Background: the nut body carries a router carriage on three circuits of 3.175 mm balls. Heights are from the flange's outer face; angles are from the middle of one flat, anticlockwise seen from the barrel end.

Requirements:
- Housing: barrel 28 g6; flange 48 x 10, flats 40 apart; 5.5 mm holes on a 38 mm circle at 45, 90, 135, 225, 270 and 315°. Length up to 48 mm.
- M6 grease fitting in the rim at 112.5°, height 4.
- Shaft 15.5 mm; balls on a 16.2 mm circle, left-hand lead 5, contact at 45°.
- Three oblong deflectors, 13.3 x 5.3, at 20°/16.5, 260°/23.2 and 140°/29.8, each midway between two turns. They lean 30° from the circumference, rising anticlockwise.
- A wiper, 22.3 x 4, inside each end, locked by an M3 screw at 0°, 2.5 mm from that end.
- 6 kN crash thrust; 1,000 N for 300 million turns.
- 20,000 a year.

Rolling contact for 300 million turns needs a hard skin on a tough body, so the nut is turned from 16MnCr5 and carburised. The barrel and flange face are then ground and the track is lapped.

The groove is a Gothic arch of two 1.67 mm arcs, which takes thrust both ways. It bottoms at radius 9.7 mm and leaves 4.3 mm of barrel wall. A cut through a window leaves at least 270 mm², or at most 22 MPa at 6 kN.

The windows are 13.5 x 5.5 mm, which gives each deflector 0.1 mm of glue all round. Their round ends suit a milling cutter. The flats time both windows and groove.

Recesses of 22.5 x 4.5 mm take the wipers and let the groove run out at both ends. A radial grease hole at height 4 would open into the wiper's recess, so a 2 mm drilling slants 16 degrees, passes the recess by about 1 mm and opens into the groove. A relief behind the flange frees the grinding wheel. The nut is 42 mm long.

The model, in CadQuery:

```python
"""Ball nut."""

import cadquery as cq
from math import cos, hypot, pi, radians, sin, sqrt, tan

CHAMFER, EDGE = 0.5, 0.25
RELIEF_W, RELIEF_DEPTH = 1.5, 0.25  # run-out for the grinding wheel at a shoulder
LEAD = 5  # single start, left hand
BALL_D = 3.175  # 1/8 inch
PITCH_D = 16.2  # through the balls' centres
ARCH_R, CONTACT = 1.67, 45  # both arcs of the Gothic arch, and the contact angle
RAMP = 25  # degrees: past the loaded ball's contact each arc runs out in a straight flank, which a ball climbs at the deflector
LIP_EDGE = 0.2  # broken off the groove's edges
FLANK_PLAY = 0.004  # from a ball to each flank, for 0.02 of axial play, which is set by the balls' size class
BALL_ROOM = BALL_D / 2 * hypot(1, LEAD / (pi * PITCH_D) * cos(radians(CONTACT)))  # the groove runs aslant, so a ball needs more than its radius
ARCH_SHIFT = (ARCH_R - BALL_ROOM - FLANK_PLAY) * sin(radians(CONTACT))
ARCH_DEPTH = sqrt(ARCH_R**2 - ARCH_SHIFT**2) - ARCH_SHIFT
NUT_L, BARREL_D = 42, 28  # g6, into the nut housing
FLANGE_D, FLANGE_T, FLATS = 48, 10, 40
BOLT_D, BOLT_CIRCLE, BOLT_STEP = 5.5, 38, 45
BORE_D = 16.8
RECESS_D = 22.5
RECESS_DEPTH, RECESS_R = 4.5, 0.5
SET_D, SET_AT = 3, 2.5  # M3, from each end
PORT_D, PORT_AT, PORT_ANGLE = 6, 4, 90 + BOLT_STEP / 2  # M6, for a grease nipple
PORT_CORE, PORT_THREAD, PORT_DEPTH = 5, 6, 8
FEED_D, FEED_L, FEED_SLANT, FEED_OFFSET = 2, 17, 16, 1.1  # grease way past the wiper into the groove
WINDOW_L, WINDOW_W, WINDOW_SLANT = 13.5, 5.5, 30
WINDOW_AT, WINDOW_ANGLE = 16.5, 20
CIRCUITS = 3  # evenly round the barrel


def wound(rise):
    """The move along the left-hand track that rises so far."""
    return cq.Location((0, 0, rise), (0, 0, -360 * rise / LEAD))


def radial(angle, z, r):
    """A plane that faces outward, with its x round the screw and its y along it."""
    c, s = cos(radians(angle)), sin(radians(angle))
    return cq.Workplane(cq.Plane(origin=(r * c, r * s, z), xDir=(-s, c, 0), normal=(c, s, 0)))


def coil(section, turns=1):
    """A section in the XZ plane, swept up the track."""
    return section.sweep(cq.Wire.makeHelix(LEAD, LEAD * turns, PITCH_D / 2, lefthand=True), isFrenet=True)


def arch_point(angle):
    """Depth beyond the balls' centres, and half the groove's width, so many degrees down an arc."""
    return ARCH_R * sin(radians(angle)) - ARCH_SHIFT, ARCH_R * cos(radians(angle)) - ARCH_SHIFT


def groove_lip(land_d):
    """The same, where the straight flank meets the broken edge of the shaft's land or the nut's bore."""
    (depth, half), lip = arch_point(RAMP), abs(land_d - PITCH_D) / 2 + LIP_EDGE
    return lip, half + (depth - lip) * tan(radians(RAMP))


def groove_turn(land_d):
    """One turn of the Gothic-arch groove in the shaft's land or the nut's bore, with its edges broken."""
    side, r = (1 if land_d > PITCH_D else -1), PITCH_D / 2
    (depth, half), (lip, lip_half) = arch_point(RAMP), groove_lip(land_d)
    touch, touch_half = arch_point(CONTACT)
    arch = (
        cq.Workplane("XZ")
        .moveTo(r, lip_half + lip)
        .lineTo(r + side * lip, lip_half)
        .lineTo(r + side * depth, half)
        .threePointArc((r + side * touch, touch_half), (r + side * ARCH_DEPTH, 0))
        .threePointArc((r + side * touch, -touch_half), (r + side * depth, -half))
        .lineTo(r + side * lip, -lip_half)
        .lineTo(r, -lip_half - lip)
        .close()
    )
    return coil(arch)


WINDOWS = [
    cq.Location((0, 0, WINDOW_AT), (0, 0, WINDOW_ANGLE)) * wound(i * (LEAD + LEAD / CIRCUITS))
    for i in range(CIRCUITS)
]
NUT_GROOVE = WINDOWS[0] * cq.Location((0, 0, -LEAD / 2))
BOLT_HOLES = [
    (BOLT_CIRCLE / 2 * cos(radians(side + k * BOLT_STEP)), BOLT_CIRCLE / 2 * sin(radians(side + k * BOLT_STEP)))
    for side in (90, 270)
    for k in (-1, 0, 1)
]
SET_HOLES = [radial(0, SET_AT, FLATS / 2), radial(0, NUT_L - SET_AT, BARREL_D / 2)]
PORT = radial(PORT_ANGLE, PORT_AT, FLANGE_D / 2)
FEED = PORT.transformed(rotate=(FEED_SLANT, 0, 0), offset=(0, -FEED_OFFSET, 0))

flange = cq.Workplane("XY").circle(FLANGE_D / 2).extrude(FLANGE_T).edges("%CIRCLE").chamfer(CHAMFER)
barrel = (
    cq.Workplane("XY")
    .circle(BARREL_D / 2 - RELIEF_DEPTH)
    .extrude(FLANGE_T + RELIEF_W)
    .faces(">Z")
    .workplane()
    .circle(BARREL_D / 2)
    .extrude(NUT_L - FLANGE_T - RELIEF_W)
    .faces(">Z")
    .edges()
    .chamfer(CHAMFER)
)
recess = cq.Workplane("XY").circle(RECESS_D / 2).extrude(RECESS_DEPTH)
nut = flange.union(barrel).cut(recess).cut(recess.translate((0, 0, NUT_L - RECESS_DEPTH)))
nut = nut.edges(cq.selectors.RadiusNthSelector(0)).edges("<Z or >Z").chamfer(EDGE)
nut = nut.edges(cq.selectors.RadiusNthSelector(0)).edges("not (<Z or >Z)").fillet(RECESS_R)
nut = nut.faces(">Z").workplane(origin=(0, 0, 0)).hole(BORE_D)
nut = nut.intersect(cq.Workplane("XY").box(FLATS, 2 * FLANGE_D, NUT_L, centered=(True, True, False)))

for z, up in ((FLANGE_T, 1), (0, -1)):
    face = cq.Workplane(cq.Plane(origin=(0, 0, z), xDir=(1, 0, 0), normal=(0, 0, up)))
    nut = nut.copyWorkplane(face).pushPoints(BOLT_HOLES).cskHole(BOLT_D, BOLT_D + 2 * EDGE, 90, FLANGE_T)

turn = groove_turn(BORE_D).val()
nut = nut.cut(
    cq.Workplane("XY").newObject([turn.moved(NUT_GROOVE * cq.Location((0, 0, k * LEAD))) for k in range(-3, 6)])
)

slot = cq.Workplane("YZ").slot2D(WINDOW_L, WINDOW_W, WINDOW_SLANT).extrude(BARREL_D).val()
nut = nut.cut(cq.Workplane("XY").newObject([slot.moved(window) for window in WINDOWS]))

for hole in SET_HOLES:
    nut = nut.copyWorkplane(hole).hole(SET_D, hole.plane.origin.x)
nut = nut.copyWorkplane(PORT).cskHole(PORT_D, PORT_D + 2 * EDGE, 90, PORT_THREAD)
nut = nut.copyWorkplane(PORT).hole(PORT_CORE, PORT_DEPTH)
nut = nut.copyWorkplane(FEED).hole(FEED_D, FEED_L)

result = nut
```
